- Foot of a 76 g toy submarine, and water intake of its vertical thruster.
- Datum: boat's nose; x aft, z up from the hull's axis. The centre of mass is near x = 51.
- Fits under a hull 34.6 in diameter, whose rounded bow begins ahead of x = 20.5. The vestige of the bow's gate, underneath at x = 20.2, needs 0.6 mm of room.
- Two 1.7 x 5 screws, heads 3.2 x 1.4, go up into the hull at x = 24.4 and 63.4.
- Thruster duct: 17 mm mouth at x = 51.8; a plug in its middle reaches down to z = -16.4, and the fins from there to the duct's wall to z = -13.4.
- Charging socket, 6 x 3.8 with two cut corners, at x = 33; its mouth is at z = -20.2 and must stay open.
- A trim slug, which reaches down to z = -19.1, lies in a well 8.4 wide from x = 26.8 to 42.2, which must flood.
- The rudder reaches down to z = -19.5; the case allows z = -26.
- No finger may reach the propeller; a fingertip may push with 20 N.
- 100,000 a year.

To stand clear of the rudder, and just cover the socket, the keel's flat foot lies at z = -20.3. It runs from x = 22 to about 65, with the centre of mass well inside. It is an ABS moulding: the core has the hull's shape, and the cavity leaves downward.

The intake has one bar lengthwise and three across, with slots 3.3 mm wide, too narrow for a finger. The bars are webs 3.7 mm deep and 1.1 mm wide at the foot. If the long bar alone took 20 N over its 16.4 mm, it would see 82 N mm / 2.5 mm³ = 33 MPa, below ABS's yield; the cross bars help. The slots narrow upward so that they draw.

The webs end 0.2 mm under the plug. Rails beside them tie the keel's ends together and reach into the duct, which locates the piece. The middle cross bar runs on into the duct with them. Bar and rails are sunk 1.4 mm into the hull's round, so that the bar's ends clear the fins by 0.28 mm; sunk 1.7 mm, they would overlap them by 0.07 mm. A slot in each side floods the well, and the screw heads are sunk flush.

The model, in build123d:

```python
"""Keel."""

import functools
import math
from build123d import *

SIDES = (-1, 1)  # port, starboard
DRAFT = 0.7  # degrees, on cores
LEAD_IN = 0.3
GATE_ROOM = 0.6
ON_END = (Align.CENTER, Align.CENTER, Align.MIN)
HANGING = (Align.CENTER, Align.CENTER, Align.MAX)
HULL_R = 17.3
NOSE_R, NOSE_ANGLE = 13.2, 53
BOW_END, TAIL_START = 20.5, 67.5
BOW_RING = (10.4, 13.4)  # x, radius of the notch round the bow
MARK_DEEP = 0.15
CLEAR_D = 2
HEAD_ROOM_D = 3.5
KEEL_SCREWS, KEEL_SCREW_SEAT = (24.4, 63.4), -18.9
SKIN = 1.1  # wall of deck, sail and keel
PROW_HALF, EDGE_R, SEAM_W = 0.7, 0.5, 0.4  # of deck and keel
PROW_SEAM_X, PROW_SEAM_Y = BOW_RING[0] - SEAM_W / 2, 1.4  # the bow's ring runs on up the sides of both
DECK_HALF = 5.7
DUCT_X, DUCT_OUTER_R = 51.8, 9.6
BAR_W, BAR_PITCH, SLOT_CORNER = 1.1, 4.4, 0.4
KEEL_NOSE, KEEL_SHOULDER, KEEL_END, KEEL_HALF, KEEL_BOTTOM = 8.6, 21, 67, 5.4, -20.3
KEEL_CHIN = ((KEEL_NOSE, -14.6), (14, -17.6))
KEEL_STERN_R, KEEL_SEAM = 2, 22
KEEL_BOSS = 4.7  # the solid length round each screw
KEEL_SLOT = (27.2, 41.6, -18.1)  # flood slot: from x, to x, lower edge
KEEL_GRILLE_R, KEEL_RIM_R, KEEL_HUB = 8.2, 9.4, 3  # the hub is a square, set on its corners where the middle bars cross
KEEL_RAIL = (4.4, 6.1, -17.6)  # along the keel's foot, past the grille: from y, to y, lower edge
KEEL_WEB_TOP, KEEL_WEB_HALF, KEEL_WEB_DRAFT, KEEL_RAIL_SUNK = -16.6, 5, 2.5, 1.4  # the bars reach up to the pod's plug, and the rails past it into the duct, short of its fins
POLARITY_X, POLARITY_D = 40.6, 2.6
GATE_POCKET = 2.4  # in the keel, under the bow's gate
SOCKET_X = 33
SOCKET = (6, 3.8, 6)
SOCKET_KEY = 1
WELL_FRONT = KEEL_SCREWS[0] + KEEL_BOSS / 2
WELL_HALF = 4.2
BAY_STOP = DUCT_X - DUCT_OUTER_R
POD_START = 70


def level(z, x=0, y=0):
    return Plane(origin=(x, y, z))


@functools.cache
def hull_form(inset=0.0):
    """The hull's body of revolution, from the nose to where the shaft pods begin."""
    a, r, full = math.radians(NOSE_ANGLE), NOSE_R - inset, HULL_R - inset
    cheek = (NOSE_R - r * math.cos(a), r * math.sin(a))
    with BuildPart() as form:
        with BuildSketch():
            with BuildLine():
                RadiusArc((inset, 0), cheek, r)
                TangentArc(cheek, (BOW_END, full), tangent=(math.sin(a), math.cos(a)))
                Polyline((BOW_END, full), (TAIL_START, full), (POD_START, full - 0.1), (POD_START, 0), (inset, 0))
            make_face()
        revolve(axis=Axis.X)
    return form.part


def fairing(nose, shoulder, end, half, foot, crown):
    """The plan of deck or keel, pointed at the front, raised from its foot to its crown with 2 degrees of draft."""
    with BuildPart() as body:
        for z in (foot, crown):
            lean = abs(z - foot) * math.tan(math.radians(2))
            with BuildSketch(level(z)):
                with BuildLine():
                    for side in SIDES:
                        y = side * (half - lean)
                        TangentArc((shoulder, y), (nose + lean, side * PROW_HALF), tangent=(-1, 0))
                        Polyline((shoulder, y), (end - lean, y), (end - lean, 0))
                    Line((nose + lean, -PROW_HALF), (nose + lean, PROW_HALF))
                make_face()
        loft(ruled=True)
    return body.part


def chines(form, up):
    """The long edges between the sides of deck (1) or keel (-1) and its crown."""
    sides = [face for face in form.faces() if abs(face.normal_at().Y) > 0.5]
    crown = [face for face in form.faces() if up * face.normal_at().Z > 0.3]
    return [edge for side in sides for edge in side.edges() if any(edge in face.edges() for face in crown)]


def grille_slots(radius, spared=None, hub=0, lean=0.0):
    """Eight slots in a circle: three cross bars and a middle bar stay."""
    with BuildSketch() as slots:
        with Locations((DUCT_X, 0)):
            Circle(radius - lean)
            Rectangle(2 * radius, BAR_W + 2 * lean, mode=Mode.SUBTRACT)
            with GridLocations(BAR_PITCH, 0, 3, 1):
                Rectangle(BAR_W + 2 * lean, 2 * radius, mode=Mode.SUBTRACT)
            if hub:
                Rectangle(hub + 2 * lean, hub + 2 * lean, rotation=45, mode=Mode.SUBTRACT)
        fillet(slots.vertices(), SLOT_CORNER)
        if spared:
            add(spared, mode=Mode.SUBTRACT)
    return slots.sketch


def prow_seams():
    with BuildSketch() as seams:
        with Locations((PROW_SEAM_X, 0)):
            Rectangle(SEAM_W, 2 * DECK_HALF)
            Rectangle(SEAM_W, 2 * PROW_SEAM_Y, mode=Mode.SUBTRACT)
    return seams.sketch


def socket_outline(play):
    """The charging socket's outline with its two cut corners, widened by the play."""
    x, y = SOCKET[0] / 2 + play, SOCKET[1] / 2 + play
    with BuildSketch() as outline:
        Polygon((-x, y), (-x, SOCKET_KEY - y), (SOCKET_KEY - x, -y), (x - SOCKET_KEY, -y), (x, SOCKET_KEY - y), (x, y), align=None)
    return outline.sketch


def keel_form(inset=0.0):
    """The keel's outside; with an inset, the floor of its seams."""
    chin, bottom = [(x, z + inset) for x, z in KEEL_CHIN], KEEL_BOTTOM + inset
    with BuildPart() as form:
        with BuildSketch(Plane.XZ) as side:
            with BuildLine():
                Spline(*chin, (KEEL_SEAM, bottom), tangents=((0.75, -0.65), (1, 0)))
                Polyline((KEEL_SEAM, bottom), (KEEL_END - 0.1, bottom), (KEEL_END + 0.3, -10), (KEEL_NOSE, -10), chin[0])
            make_face()
            fillet(side.vertices().group_by(Axis.Y)[0].sort_by(Axis.X)[-1], KEEL_STERN_R)
        extrude(amount=2 * KEEL_HALF, both=True)
        add(fairing(KEEL_NOSE + 0.1 + inset, KEEL_SHOULDER, KEEL_END + 1, KEEL_HALF + 0.2 - inset, -11, KEEL_BOTTOM - 1), mode=Mode.INTERSECT)
        fillet(chines(form.part, -1), EDGE_R - inset)
    return form.part


def keel_slots():
    """The intake's slots narrow upward, so that the bars between them are thickest at the hull."""
    top = KEEL_WEB_TOP + LEAD_IN
    lean = (top - KEEL_BOTTOM) * math.tan(math.radians(KEEL_WEB_DRAFT))
    wide, narrow = (grille_slots(KEEL_GRILLE_R, hub=KEEL_HUB, lean=less).faces() for less in (0, lean))
    with BuildPart() as slots:
        for slot in wide:
            loft([Pos(0, 0, KEEL_BOTTOM) * slot, Pos(0, 0, top) * narrow.sort_by_distance(slot.center())[0]], ruled=True)
    return slots.part


def keel_rails():
    """A rail along each foot of the keel ties its ends together past the grille. The rails and the middle cross bar run on into the duct's mouth, and locate the keel."""
    inner, outer, bottom = KEEL_RAIL
    high, reach = KEEL_WEB_TOP - KEEL_BOTTOM + SKIN, KEEL_GRILLE_R - 0.1
    with BuildPart() as feet:
        with BuildSketch(level(bottom, DUCT_X)):
            Circle(KEEL_RIM_R - SEAM_W / 2)
            Rectangle(2 * KEEL_RIM_R, 2 * outer, mode=Mode.INTERSECT)
            Rectangle(2 * KEEL_RIM_R, 2 * inner, mode=Mode.SUBTRACT)
        extrude(amount=high)
        add(hull_form(), mode=Mode.SUBTRACT)
    with BuildPart() as rails:
        with BuildSketch(level(bottom, DUCT_X)):
            Rectangle(2 * reach, 2 * outer)
            Rectangle(BAR_W, 3 * reach)
            Circle(reach, mode=Mode.INTERSECT)
            Rectangle(2 * reach, 2 * inner, mode=Mode.SUBTRACT)
        extrude(amount=high)
        with Locations((DUCT_X, 0, KEEL_WEB_TOP)):  # clear of the pod's plug
            Box(2 * KEEL_RIM_R, 2 * KEEL_WEB_HALF, high, align=ON_END, mode=Mode.SUBTRACT)
        add(hull_form(-0.3), mode=Mode.INTERSECT)
        add(hull_form(KEEL_RAIL_SUNK), mode=Mode.SUBTRACT)
        add(feet.part)
    return rails.part


floor = KEEL_BOTTOM + SKIN
with BuildPart() as marks:  # a seam across the keel, one round its grille, and the plus pole's mark
    with BuildSketch(level(KEEL_BOTTOM - 1)):
        with Locations((KEEL_SEAM, 0)):
            Rectangle(SEAM_W, 3 * KEEL_HALF)
        add(prow_seams())
        with Locations((DUCT_X, 0)):
            Circle(KEEL_RIM_R + SEAM_W / 2)
            Circle(KEEL_RIM_R - SEAM_W / 2, mode=Mode.SUBTRACT)
        with Locations((POLARITY_X, 0)):
            Circle(POLARITY_D / 2)
            for turn in (0, 90):
                Rectangle(POLARITY_D - 0.6, 0.5, rotation=turn, mode=Mode.SUBTRACT)
    extrude(amount=6)
    add(keel_form(MARK_DEEP), mode=Mode.SUBTRACT)
with BuildPart() as keel:
    add(keel_form())
    add(marks.part, mode=Mode.SUBTRACT)
    add(hull_form(), mode=Mode.SUBTRACT)
    with BuildSketch(level(floor)):
        with Locations((WELL_FRONT, 0)):
            Rectangle(BAY_STOP - WELL_FRONT, 2 * WELL_HALF, align=(Align.MIN, Align.CENTER))
    extrude(amount=4, taper=-1, mode=Mode.SUBTRACT)
    with BuildSketch(level(-HULL_R - GATE_ROOM, BOW_END - LEAD_IN)):  # room for the vestige of the bow's gate
        RectangleRounded(GATE_POCKET, GATE_POCKET, LEAD_IN)
    extrude(amount=2 * GATE_ROOM, taper=-DRAFT, mode=Mode.SUBTRACT)
    with BuildSketch(level(KEEL_WEB_TOP, DUCT_X)):  # the bars are webs of the keel's whole depth
        Circle(KEEL_GRILLE_R - LEAD_IN)
        Rectangle(2 * KEEL_GRILLE_R, 2 * KEEL_WEB_HALF, mode=Mode.INTERSECT)
        Rectangle(2 * KEEL_GRILLE_R + 0.2, BAR_W + 2 * LEAD_IN)
    extrude(amount=-SKIN)
    add(keel_slots(), mode=Mode.SUBTRACT)
    add(keel_rails())
    with Locations(((KEEL_SLOT[0] + KEEL_SLOT[1]) / 2, 0, KEEL_SLOT[2])):
        Box(KEEL_SLOT[1] - KEEL_SLOT[0], 3 * KEEL_HALF, 3, align=ON_END, mode=Mode.SUBTRACT)
    extrude(Pos(SOCKET_X, 0, floor) * socket_outline(0.15), amount=-SKIN, mode=Mode.SUBTRACT)
    with Locations(*((x, 0, KEEL_SCREW_SEAT) for x in KEEL_SCREWS)):
        Cylinder(HEAD_ROOM_D / 2, 2, align=HANGING, mode=Mode.SUBTRACT)
        Cylinder(CLEAR_D / 2, 3, align=ON_END, mode=Mode.SUBTRACT)

result = keel.part
```
